- The body of a driven wheel on a warehouse tug, between the axle's flange and a moulded urethane tread.
- Datum: the flange's outer face, x outward.
- Flange: 79 mm diameter, with a 27 mm pilot standing 5 mm proud and five M8 threads on a 66 circle.
- Behind the flange, a 62 mm bearing housing begins at x = -21.
- Tread: 113 inside, 150 outside, from x = -26 to 14. It must run true to the pilot.
- Loads: 580 N from the floor, 38 N m peak torque, both directions.
- Carts pass close by, so screw heads may not stand out past the tread.
- The wheel must come off outward, with the axle left in place.
- We need 240 a year.

The tread has to run true to the pilot, so the rim, the flange seat and the 27 mm bore are turned in one chucking from 6061-T6 bar. The hub weighs about 0.5 kg; steel would make it about 1.5 kg.

It is a cup. A 94 mm cavity, 26 mm deep, clears the flange by 7.5 mm all round and lets the bearing housing reach in under the tread. The rim is 9.5 mm thick and the web 14 mm.

The pilot bore is 7 mm deep for a 5 mm pilot, so the web seats on the flange and not on the pilot's end.

The five screw heads sit in 14 mm counterbores, 8.5 mm deep from the wheel's face, which keep an 8 mm head just inside that face and leave 5.5 mm beneath it. Peak torque puts only 38 / 0.033 / 5 = 230 N on each screw. A shallow dish is turned in the outer face.

CAD program (OpenSCAD, mm):

```openscad
// Wheel hub. z runs outward along the axle from the middle of the tug; the flange's outer face, x = 0 in the brief, lies at z = 189.

$fn = 192;

CLEAR_M8 = 9;
LEAD_IN = 0.5;
WHEEL_W = 40;
WHEEL_FACE = 203;
HUB_D = 113;
WHEEL_BOLTS = 5;
WHEEL_PCD = 66;
WHEEL_SINK = [14, 8.5];  // diameter, depth
HUB_BOSS = 48;
HUB_RIM = 99;
HUB_DISH = 2;
HUB_WEB = 14;
HUB_CAVITY = 94;
AXLE_HEAD = 27;
AXLE_PILOT_L = 5;
WHEEL_SEAT = WHEEL_FACE - HUB_WEB;
HUB_PILOT_DEPTH = AXLE_PILOT_L + 2;
eps = 0.01;

module ring(pcd, count, start) {
    for (k = [0 : count - 1])
        rotate([0, 0, start + 360 * k / count])
            translate([pcd / 2, 0, 0])
                children();
}

// A hole that goes down from z = 0.
module bore(d, depth) {
    translate([0, 0, -depth])
        cylinder(d = d, h = depth + eps);
}

// A half section of (radius, z) points, ready to revolve about z.
module hub_profile() {
    back = WHEEL_FACE - WHEEL_W;
    rim = HUB_D / 2;
    boss = HUB_BOSS / 2;
    dish = HUB_RIM / 2;
    cavity = HUB_CAVITY / 2;
    bore = AXLE_HEAD / 2;

    polygon([
        [0, WHEEL_SEAT + HUB_PILOT_DEPTH],
        [bore, WHEEL_SEAT + HUB_PILOT_DEPTH],
        [bore, WHEEL_SEAT + LEAD_IN],
        [bore + LEAD_IN, WHEEL_SEAT],
        [cavity, WHEEL_SEAT],
        [cavity, back + 1],
        [cavity + 1, back],
        [rim, back],
        [rim, WHEEL_FACE],
        [dish, WHEEL_FACE],
        [dish - HUB_DISH, WHEEL_FACE - HUB_DISH],
        [boss, WHEEL_FACE - HUB_DISH],
        [boss - HUB_DISH, WHEEL_FACE],
        [0, WHEEL_FACE]
    ]);
}

difference() {
    rotate_extrude()
        hub_profile();

    translate([0, 0, WHEEL_FACE])
        ring(WHEEL_PCD, WHEEL_BOLTS, 90) {
            union() {
                bore(CLEAR_M8, HUB_WEB + eps);
                bore(WHEEL_SINK[0], WHEEL_SINK[1]);
            }
        }
}
```
